Closes the front of an underwater actuator's tube and lets a push rod through. Distances are from the tube's end, inward.

- Seawater outside at 15 bar, dry inside.
- Tube: 34 outside; bore 31.4 for 8.5 mm, tapering to 30.5 at 10 mm. It may be drilled.
- Rod: stainless, ground to 12 mm, stroke 14.5 mm. No part that stood in open water may reach the innermost seal. It needs guiding.
- A gripper head bolts on 3 mm ahead of the tube's end, with four M3 screws at 9 mm sideways and 6.3 mm up and down from the axis. Its skirt, bored 34.2, covers the tube's first 10 mm.
- The head pushes inward with 1,220 N and pulls outward with 600 N.
- A rubber stop washer, 12.5 by 18.8, needs backing at 16.5 mm.
- The head must come off with the tube still sealed.
- Yearly need: 1,000.

Push and pull take different paths. A 3 mm flange bears on the tube's end for the inward load. For the pull, four M2.5 cap screws stand in the spigot, their heads acting as pegs in the tube's holes: 600 / (4 × 4.5 × 0.85) = 39 MPa. They hide under the skirt and lie outside the seals, so taking the head off opens nothing.

Two O-rings, 28 × 1.5, sit beyond the tube's taper with 17 percent squeeze. The wide mouth lets them pass the peg holes unhurt.

Along the rod come a wiper, an 8 mm bush and two 12 × 2 rings. The inner ring's groove starts 15.9 mm from the cap's face, more than the 14.5 stroke, so wetted rod doesn't reach it.

6061 is turned, with wiper, bush and rod-ring seats in one chucking to keep them coaxial, then hard anodised against seawater.

The part in FreeCAD (millimetres):

```python
"""Front cap. X runs inward from the flange's outer face; the tube's end, the brief's datum, is at x = 3."""

from math import radians, tan

import FreeCAD as App
import Part
from FreeCAD import Vector

EDGE = 0.3
LEAD_IN = 0.5
HEAD_HOLES = [(y, z) for y in (-9, 9) for z in (-6.3, 6.3)]
TUBE_D = 34
TUBE_BORE = 30.5
FLANGE_T = 3
MOUTH_D = 31.4
MOUTH_L = 8.5
TUBE_SCREW_X = 4.5
SPIGOT_D, SPIGOT_L, LAND_D = TUBE_BORE - 0.1, 16.5, MOUTH_D - 0.2
RING_D = 28
GROOVE_W = 2
GROOVES = (10.3, 13.3)
PEG_ANGLES, PEG_D, PEG_SEAT_R, PEG_TAP = (0, 90, 180, 270), 4.6, 14.3, 4.7
WIPER_D, WIPER_L, GUIDE_D, GUIDE_L = 16, 3, 14, 8
GLAND_D, GLAND_W, GLANDS, ROD_CLEAR, CAP_TAP = 15.4, 2.6, (12.3, 15.9), 12.2, 7
HOUSING_D = 30


def face(points):
    """A flat face through the points."""
    return Part.Face(Part.makePolygon(points + points[:1]))


def half_section(steps):
    """The half section of a round piece, from (x, diameter) pairs."""
    return face([Vector(x, d / 2, 0) for x, d in steps])


COARSE = {2.5: 0.45, 3: 0.5, 4: 0.7}
TAP_ROOM = 2  # pitches drilled beyond a blind thread


def tapped(d, depth):
    """A blind tapped hole down from z = 0, with its pilot and the drill's point."""
    core, drilled = (d - COARSE[d]) / 2, depth + TAP_ROOM * COARSE[d]
    steps = [(0, 0), (d / 2, 0), (d / 2, -depth), (core, -depth), (core, -drilled), (0, -drilled - core * tan(radians(20)))]
    return face([Vector(x, 0, z) for x, z in steps]).revolve(Vector(0, 0, 0), Vector(0, 0, 1), 360)


def round_about(x, r, angles):
    """Places on a circle about the axis, each with its +Z outward; angles count from the top."""
    return [App.Placement(Vector(0, 0, 0), App.Rotation(Vector(1, 0, 0), a)) * App.Placement(Vector(x, 0, r), App.Rotation())
            for a in angles]


def spigot(x):
    """What enters a tube's end, from the shoulder on: a plain land, then two ring grooves."""
    steps = [(0, LAND_D), (MOUTH_L - LEAD_IN, LAND_D), (MOUTH_L, SPIGOT_D)]
    for s in GROOVES:
        steps += [(s, SPIGOT_D), (s, RING_D), (s + GROOVE_W, RING_D), (s + GROOVE_W, SPIGOT_D)]
    steps += [(SPIGOT_L - 0.4, SPIGOT_D), (SPIGOT_L, HOUSING_D)]
    return [(x + s, d) for s, d in steps]


def front_cap_turned():
    end, guide_end = FLANGE_T + SPIGOT_L, WIPER_L + GUIDE_L
    bore = [(0, WIPER_D + 2 * EDGE), (LEAD_IN, WIPER_D), (WIPER_L, WIPER_D), (WIPER_L, GUIDE_D + 2 * EDGE), (WIPER_L + LEAD_IN, GUIDE_D),
            (guide_end, GUIDE_D), (guide_end, ROD_CLEAR)]
    for x in GLANDS:
        bore += [(x, ROD_CLEAR), (x, GLAND_D), (x + GLAND_W, GLAND_D), (x + GLAND_W, ROD_CLEAR)]
    section = half_section([(0, TUBE_D - 2 * EDGE), (EDGE, TUBE_D), (FLANGE_T, TUBE_D), *spigot(FLANGE_T),
                            (end, ROD_CLEAR + 2 * EDGE), (end - EDGE, ROD_CLEAR), *bore[::-1]])
    return section.revolve(Vector(0, 0, 0), Vector(1, 0, 0), 360)


part = front_cap_turned()
for y, z in HEAD_HOLES:
    place = App.Placement(Vector(0, y, z), App.Rotation(Vector(0, 1, 0), -90))
    part = part.cut(tapped(3, CAP_TAP).transformed(place.toMatrix()))
for place in round_about(FLANGE_T + TUBE_SCREW_X, PEG_SEAT_R, PEG_ANGLES):
    part = part.cut(Part.makeCylinder(PEG_D / 2, 3).transformed(place.toMatrix()))
    part = part.cut(tapped(2.5, PEG_TAP).transformed(place.toMatrix()))

result = part.removeSplitter()
Part.show(result)
```
